Three 1.4 mm wires, lying side by side, leave a servo through a notch in its aluminium case, and both water and tugs on the lead have to be kept from the inside. The notch is cut up from the case's lower edge (z = 0), 7 mm wide and 3.6 mm high, through a 1.7 mm wall whose outside is curved to 31.5 mm radius and has upright grooves, 1.7 mm wide and 0.5 mm deep, every 2.5 mm; the wires' centres are at z = 1.7, and a gasketed cover closes the notch from below when the case is screwed shut. Inside, a circuit board begins 3.3 mm behind the wall. Annual need: 30,000 pieces.

The notch is open below until the cover goes on, so the piece can be slipped in with its wires and then trapped. It is moulded in nitrile rubber, because it must seal by being squeezed.

The neck is made 7.95 x 4.09 mm for the 7 x 3.6 mm notch, so the notch and cover compress it by 12% each way. Flanges at least 1.2 mm thick on both sides of the wall follow its curve and stop the piece from being pulled out or pushed in. The outer one is 9.6 x 5.6 mm and reaches below the case's edge, over the joint. It bridges the case's grooves, so water can get behind it, and it's the squeezed neck that seals. The inner one leaves about 2 mm to the board.

The wires run through a flat passage 1.25 mm high, 0.15 mm less than a wire, which grips them. A little silicone fills the valleys between them.

Outside, a nose tapers over 4 mm from 7.6 x 4.6 to 6.2 x 3.2 mm, so the wires bend gradually and not over a sharp edge.

CAD program (FreeCAD, mm):

```python
"""Strain relief. x = 0 is the centre of the case's 31.5 mm curve, and +x points out of the case; z = 0 is the wires' height, 1.7 mm above the case's lower edge"""

import math

import FreeCAD as App
import Part
from FreeCAD import Vector

BODY_R = 31.5
CORNER_R = 0.8
WALL = 1.7
CASE_Z = 4.2
NOTCH_W, NOTCH_H = 7, 3.6  # for the lead
WIRE_D = 1.4
LEAD_Z = 5.9
GROMMET_FLANGE, GROMMET_NOSE, GROMMET_TIP = (9.6, 5.6, 1.2), (7.6, 4.6, 4), (6.2, 3.2)  # wide, high, long
NECK_SQUEEZE, WIRE_GRIP = 0.12, 0.15  # the share by which the notch squeezes the neck, and the passage's undersize


def wire_passage():
    """Grips three wires side by side, along x. The silicone that fills the valleys between them isn't drawn"""
    length = sum(GROMMET_NOSE)
    x, y, r = BODY_R - length, WIRE_D, (WIRE_D - WIRE_GRIP) / 2
    profile = Part.Wire([
        Part.makeLine(Vector(x, -y, -r), Vector(x, y, -r)),
        Part.Arc(Vector(x, y, -r), Vector(x, y + r, 0), Vector(x, y, r)).toShape(),
        Part.makeLine(Vector(x, y, r), Vector(x, -y, r)),
        Part.Arc(Vector(x, -y, r), Vector(x, -y - r, 0), Vector(x, -y, -r)).toShape(),
    ])
    return Part.Face(profile).extrude(Vector(2 * length, 0, 0))


def flange_arc(r, width, z):
    """Arc about the case's centre, across the flange's width"""
    x = math.sqrt(r**2 - (width / 2) ** 2)
    start, end = Vector(x, -width / 2, z), Vector(x, width / 2, z)
    return start, end, Part.Arc(start, Vector(r, 0, z), end).toShape()


def rounded_rectangle(x, width, height, r):
    """Wire across the x axis, centred on it"""
    corners = []
    for i, (side_y, side_z) in enumerate(((1, 1), (-1, 1), (-1, -1), (1, -1))):
        centre = Vector(x, side_y * (width / 2 - r), side_z * (height / 2 - r))
        angles = [math.radians(90 * i + a) for a in (0, 45, 90)]
        corners.append([centre + Vector(0, r * math.cos(a), r * math.sin(a)) for a in angles])
    edges = []
    for corner, following in zip(corners, corners[1:] + corners[:1]):
        edges.append(Part.Arc(*corner).toShape())
        edges.append(Part.makeLine(corner[2], following[0]))
    return Part.Wire(edges)


wide, high, thick = GROMMET_FLANGE
sole, face = CASE_Z - LEAD_Z, BODY_R + thick

# inner flange
start_in, end_in, arc_in = flange_arc(BODY_R - WALL - thick, wide, sole)
start_out, end_out, arc_out = flange_arc(BODY_R - WALL, wide, sole)
profile = Part.Wire([arc_in, Part.makeLine(end_in, end_out), arc_out, Part.makeLine(start_out, start_in)])
inner_flange = Part.Face(profile).extrude(Vector(0, 0, high / 2 - sole))

# outer flange
start, end, arc = flange_arc(BODY_R, wide, -high / 2)
corner_a, corner_b = Vector(face, wide / 2, -high / 2), Vector(face, -wide / 2, -high / 2)
profile = Part.Wire([
    arc,
    Part.makeLine(end, corner_a),
    Part.makeLine(corner_a, corner_b),
    Part.makeLine(corner_b, start),
])
outer_flange = Part.Face(profile).extrude(Vector(0, 0, high))

# neck, squeezed in the case's notch
neck_l, neck_w, neck_h = WALL + thick, NOTCH_W / (1 - NECK_SQUEEZE), NOTCH_H / (1 - NECK_SQUEEZE)
neck = Part.makeBox(neck_l, neck_w, neck_h, Vector(BODY_R - WALL / 2 - neck_l / 2, -neck_w / 2, sole))

sections = []
for x, size in ((face, GROMMET_NOSE), (face + GROMMET_NOSE[2], GROMMET_TIP)):
    sections.append(rounded_rectangle(x, *size[:2], CORNER_R))
nose = Part.makeLoft(sections, True, True)

relief = inner_flange.multiFuse([outer_flange, neck, nose]).removeSplitter()
relief = relief.cut(wire_passage())

result = relief
Part.show(result)
```
